A drag chain brings the cables to the moving gantry of our pipetting workstation. Its lower run needs a support behind the rear beam.

Depths are from the beam's back face, heights from its underside, x from the mouth of the chain's fixed end, positive to the right.

The beam is 60 mm high, with M4 threads at height 33 and x -15, -165 and -315. The chain is 24 mm wide, centred at depth 30, with its underside at height 3. Its fixed end takes two M3 screws at x -10, 7 mm to each side of the centre line. From there it runs left. As the gantry travels, up to 321 mm of it lies flat. The cables leave the mouth to the right and must be held there, so that they don't pull on the chain.

Below height 85 the X motor's bracket begins at x -369, and the back cover is at depth 62.5. The chain weighs 80 g without cables. 200 a year.

The chain needs a flat bed under its longest lower run and a firm end. The load is small, so an angle folded from 1.5 mm 5052 aluminium is enough. It is laser-cut and bent.

The upright is 43.5 mm high and lies against the beam, with three 4.5 mm holes for its threads. The shelf is 48 mm deep, 6 mm more than the chain's outer edge, and its top is at the chain's height of 3 mm.

To the left the tray ends at x -340, so the 321 mm run is supported with 19 mm to spare, and the motor's bracket stays 29 mm away. To the right it goes 22 mm past the mouth. Two 3.4 mm holes there take a cable tie, which keeps the cables' pull off the chain.

Two 4.2 mm holes under the fixed end hold press-in M3 nuts, because 1.5 mm of sheet is too thin for a good thread.

The model, in FreeCAD:

```python
"""X tray. x is as in the brief; the beam's back face is at y = 282 and its underside at z = 623."""

import math
import FreeCAD as App
import Part
from FreeCAD import Vector

SHEET = 1.5
BEAM_TOP = 683
REAR_BEAM = (262, 282, BEAM_TOP - 60, BEAM_TOP)
HEAD_X = 12
X_RANGE = (-310, 286)  # the gantry's travel to each side of HEAD_X
X_MID = HEAD_X + sum(X_RANGE) / 2
TRAY_HOLES = 14
X_CHAIN_Y, X_CHAIN_Z = 312, 626
X, Y, Z = Vector(1, 0, 0), Vector(0, 1, 0), Vector(0, 0, 1)


def row(count, pitch, middle=0):
    return [middle + pitch * (k - (count - 1) / 2) for k in range(count)]


def holes(points, way, d):
    """Cylinders through the sheet, from 1 mm before each point to 1 mm past the far face."""
    return [Part.makeCylinder(d / 2, SHEET + 2, p - way, way) for p in points]


start, end = -340, X_MID + 22
y, z = REAR_BEAM[1], X_CHAIN_Z - SHEET  # outside faces of the bent sheet
front, top = X_CHAIN_Y + 18, 668
r = 2 * SHEET  # outside radius of the bend
bend_y, bend_z = y + r, z + r


def bend(radius):
    """Quarter circle from the upright to the floor."""
    s = radius * math.sqrt(0.5)
    return Part.Arc(
        Vector(start, bend_y - radius, bend_z),
        Vector(start, bend_y - s, bend_z - s),
        Vector(start, bend_y, bend_z - radius),
    ).toShape()


profile = Part.Wire([
    Part.makeLine(Vector(start, y, top), Vector(start, y, bend_z)),
    bend(r),
    Part.makeLine(Vector(start, bend_y, z), Vector(start, front, z)),
    Part.makeLine(Vector(start, front, z), Vector(start, front, z + SHEET)),
    Part.makeLine(Vector(start, front, z + SHEET), Vector(start, bend_y, z + SHEET)),
    bend(r - SHEET),
    Part.makeLine(Vector(start, y + SHEET, bend_z), Vector(start, y + SHEET, top)),
    Part.makeLine(Vector(start, y + SHEET, top), Vector(start, y, top)),
])
tray = Part.Face(profile).extrude(X * (end - start))

cuts = holes([Vector(x, y, 656) for x in row(3, 150, -165)], Y, 4.5)  # X tray screw
cuts += holes([Vector(X_MID - 10, v, z) for v in row(2, TRAY_HOLES, X_CHAIN_Y)], Z, 4.2)  # X chain screw
cuts += holes([Vector(X_MID + 14, v, z) for v in row(2, 10, X_CHAIN_Y)], Z, 3.4)  # cable tie

result = tray.cut(cuts)
Part.show(result)
```
